- Job: the fixed member of a telescoping server rail; it guides a middle member on two ball rows.
- Datum: x back from its front end, y from its centreline, z from its back.
- Balls: 4.5 mm, centres at y ±19.07, z 5.98, rolling between x 15 and 439.
- Ball cages: their front ends must stop at x = 9. They fill about y 17.6 to 20 and z 2 to 10 on each side.
- Middle member: underside at z 4.5 within y ±7, falling to 1.65 further out.
- Rubber bumper: slot 1.2 × 14, centred at x 600.6, from z 2.4 to 9.8; it must stay on.
- Stud: 3 mm shank at x 296.8, y 4.6, flush at the back.
- Rack brackets: against the back, lips 45.6 apart, M4 pan-head screws, adjustable along x.
- Load: 189 N hung 307 mm ahead of the front; 250 N on the two cage stops together; 250 N on the bumper, at about z 5.1, when the middle member is pushed home.
- Length: 610 mm, in a dry room.
- Need: 60,000 a year.

A constant section 610 mm long, at 60,000 a year, suits roll forming. I use zinc-plated 1.2 mm DC01 strip, punched flat. Each side has a raceway of 2.34 mm radius, just over the ball's own, between flats that lean inwards, and ends in a lip with 1.3 mm of flat.

Four 70 mm slots, two short slots and three holes, all 4.5 mm wide for M4, give the brackets their adjustment. The stud's hole is countersunk at the back, where its tail must end flush.

Two stops are lanced from the web and lean outwards across the cages' ends. Each takes 125 N edge-on. About 3 mm above the web, on a section 4.5 × 1.2 mm, that gives 125 × 3 / 4.05 = 93 MPa. At the rear a 14 mm tab stands up for the bumper, with a 15.2 mm head to keep it on and two darts to stiffen its bend. The middle member pushes on the bumper about 1.3 mm above the darts, where the tab is a plain 14 × 1.2 mm: 250 × 1.3 / 3.36 = 97 MPa. Stops and tab are formed after the middle member is in, since the tab would stand in its way.

The model, in CadQuery:

```python
"""Outer member. As set, or as it leaves the rolls, with the tab flat and no stops."""

from math import cos, radians, sin
import cadquery as cq

LENGTH, HEIGHT, DEPTH = 610, 45, 12.7
T, R = 1.2, 1.2  # strip and inside bend radius of the three members
EDGE = 1.3  # flat that the rolls need beyond the last bend
LANCE_R = 0.5  # inside radius of the lanced stops
QUARTER = radians(90) * (R + T / 2)  # length of a square bend
SLOT_W = 4.5  # clearance for M4, ISO 273
DART_L, DART_H, DART_W, DART_PITCH = 6, 2.6, 4, 8  # two darts stiffen the tab's bend
BALL = 4.5  # graded to the gauged raceways
PRELOAD = 0.03  # outer row
RACE = 0.52 * BALL
OUTER_SHIFT = RACE - (BALL - PRELOAD) / 2  # a raceway's centre lies so far beyond its ball's
LEAN = 24
SIN, COS = sin(radians(LEAN)), cos(radians(LEAN))
CORNER = R + T + RACE  # in the moving members, from a raceway's centre to that of the web's corner
OUTER_BALL_Y = HEIGHT / 2 - T - RACE + OUTER_SHIFT
INNER_BALL_Z = DEPTH - R - T - CORNER * SIN
OUTER_BALL_Z = INNER_BALL_Z - (2 * RACE + T) * SIN
MIDDLE_TRAVEL = 290
OUTER_SLOPE = (OUTER_BALL_Z - T - R - (RACE - R) * SIN) / COS
OUTER_RETURN = 3  # flat between raceway and lip
OUTER_WEB = OUTER_BALL_Y - OUTER_SHIFT + (RACE - R) * COS - OUTER_SLOPE * SIN
OUTER_PATH = [(OUTER_WEB, 90 - LEAN, R), (OUTER_SLOPE, 2 * LEAN, RACE), (OUTER_RETURN, 90 - LEAN, R), (EDGE, 0, 0)]
OUTER_SLOTS = [(47.5, 10), (109, 10), (211, 70), (344, 70), (447, 70), (527, 70)]  # centre, length
OUTER_HOLES = [7, 56.5, 118]
STOP_X, STOP_L, STOP_ANGLE, STOP_FLAT = 9, 4.5, 115, 4.4  # two front stops lean across the outer cages' ends
TAB_X, TAB_W, TAB_HEAD, TAB_TOP = 600, 14, 15.2, 10.8  # rear tab; its head keeps the bumper on
TAB_ROOT = TAB_X - R  # the rolls leave the tab flat and it is bent with the stops
CUTOUT_X, CUTOUT_W, CUTOUT_R = TAB_ROOT - T / 2, 25, 2.5
BUMPER_Z = T + R
BUMPER_H = 7.4
BUMPER_X, TAB_NECK_END = TAB_X + T / 2, TAB_ROOT + QUARTER + BUMPER_H
RIVET_HOLE = 3.1
RIVET_SINK = 4.5
LOCK_X = 556
LOCK_L = 28
LOCK_END = LOCK_X + LOCK_L
STUD_D = 3.6
STUD_Y = 4.6
LOCK_PLAY = 1
STUD_X = LOCK_END - MIDDLE_TRAVEL + LOCK_PLAY + STUD_D / 2


def centre_line(path, start, t):
    """Flats and bends that start along +x; t is added to the diameter of each bend.

    Gives (x, y, direction) at the start, and at the middle and end of each flat and bend.
    """
    x, y = start
    way = 0
    line = [(x, y, way)]
    for flat, angle, radius in path:
        if flat:
            for _ in range(2):
                x += flat / 2 * cos(way)
                y += flat / 2 * sin(way)
                line.append((x, y, way))
        if angle:
            r, turn = radius + t / 2, radians(angle) / 2
            for _ in range(2):
                x += r * (sin(way + turn) - sin(way))
                y -= r * (cos(way + turn) - cos(way))
                way += turn
                line.append((x, y, way))
    return line


def bent(plane, path, t, z):
    """The section of a strip that starts level, its underside at z, and follows the path."""
    line = centre_line(path, (0, z + t / 2), t)
    below = [(x + t / 2 * sin(way), y - t / 2 * cos(way), way) for x, y, way in line]
    above = [(x - t / 2 * sin(way), y + t / 2 * cos(way), way) for x, y, way in line]
    section = plane.moveTo(*above[0][:2])
    for side in (below, above[::-1]):
        section = section.lineTo(*side[0][:2])
        for start, middle, end in zip(side[::2], side[1::2], side[2::2]):
            if start[2] == end[2]:
                section = section.lineTo(*end[:2])
            else:
                section = section.threePointArc(middle[:2], end[:2])
    return section.close()


def darts(x, z, run, rise, width, pitch):
    """Two wedges in the corner (x, z) of a bend."""
    wedge = (
        cq.Workplane("XZ", origin=(x, -pitch / 2, z))
        .polyline([(0, 0), (run, 0), (0, rise)])
        .close()
        .extrude(width / 2, both=True)
    )
    return wedge.union(wedge.translate((0, pitch, 0)))


def lance(body, places, width, angle, flat):
    """Cuts a window from each place along its x, and bends that much metal up from the root.

    Each place is given as (point, turn about z).
    """
    flap = bent(cq.Workplane("XZ"), [(0, angle, LANCE_R), (flat, 0, 0)], T, 0).extrude(width / 2, both=True)
    window = cq.Workplane("XY").box(
        radians(angle) * (LANCE_R + T / 2) + flat, width, T, centered=(False, True, False)
    )
    for point, turn in places:
        body = body.cut(window.rotate((0, 0, 0), (0, 0, 1), turn).translate(point))
        body = body.union(flap.rotate((0, 0, 0), (0, 0, 1), turn).translate(point))
    return body


formed = True

outer = bent(cq.Workplane("YZ"), OUTER_PATH, T, 0).extrude(LENGTH).mirror("XZ", union=True)

for x, length in OUTER_SLOTS:
    outer = outer.cut(cq.Workplane("XY").center(x, 0).slot2D(length, SLOT_W).extrude(T))
outer = outer.cut(
    cq.Workplane("XY").pushPoints([(x, 0) for x in OUTER_HOLES]).circle(SLOT_W / 2).extrude(T)
)
outer = outer.cut(
    cq.Workplane("XY", origin=(LENGTH, 0, 0))
    .box(2 * (LENGTH - CUTOUT_X), CUTOUT_W, T, centered=(True, True, False))
    .edges("|Z")
    .fillet(CUTOUT_R)
)
outer = (
    outer.faces("<Z")
    .workplane(origin=(STUD_X, STUD_Y, 0))
    .cskHole(RIVET_HOLE, RIVET_SINK, 90, depth=T)
)

neck = [(TAB_ROOT - CUTOUT_X, 90, R), (BUMPER_H, 0, 0)] if formed else [(TAB_NECK_END - CUTOUT_X, 0, 0)]
outer = outer.union(
    bent(cq.Workplane("XZ", origin=(CUTOUT_X, 0, 0)), neck, T, 0).extrude(TAB_W / 2, both=True)
)
if formed:
    head = cq.Plane(origin=(BUMPER_X, 0, BUMPER_Z + BUMPER_H), xDir=(1, 0, 0), normal=(0, 0, 1))
else:
    head = cq.Plane(origin=(TAB_NECK_END, 0, T / 2), xDir=(0, 0, -1), normal=(1, 0, 0))
outer = outer.union(cq.Workplane(head).rect(T, TAB_HEAD).extrude(TAB_TOP - BUMPER_Z - BUMPER_H))

if formed:  # the tab's darts, and the front stops
    outer = outer.union(darts(TAB_X, T, -DART_L, DART_H, DART_W, DART_PITCH))
    outer = outer.cut(darts(TAB_X + T, 0, -DART_L, DART_H, DART_W - 2 * T, DART_PITCH))
    stops = [((STOP_X - STOP_L / 2, side * OUTER_WEB, 0), -side * 90) for side in (1, -1)]
    outer = lance(outer, stops, STOP_L, STOP_ANGLE, STOP_FLAT)

result = outer
```
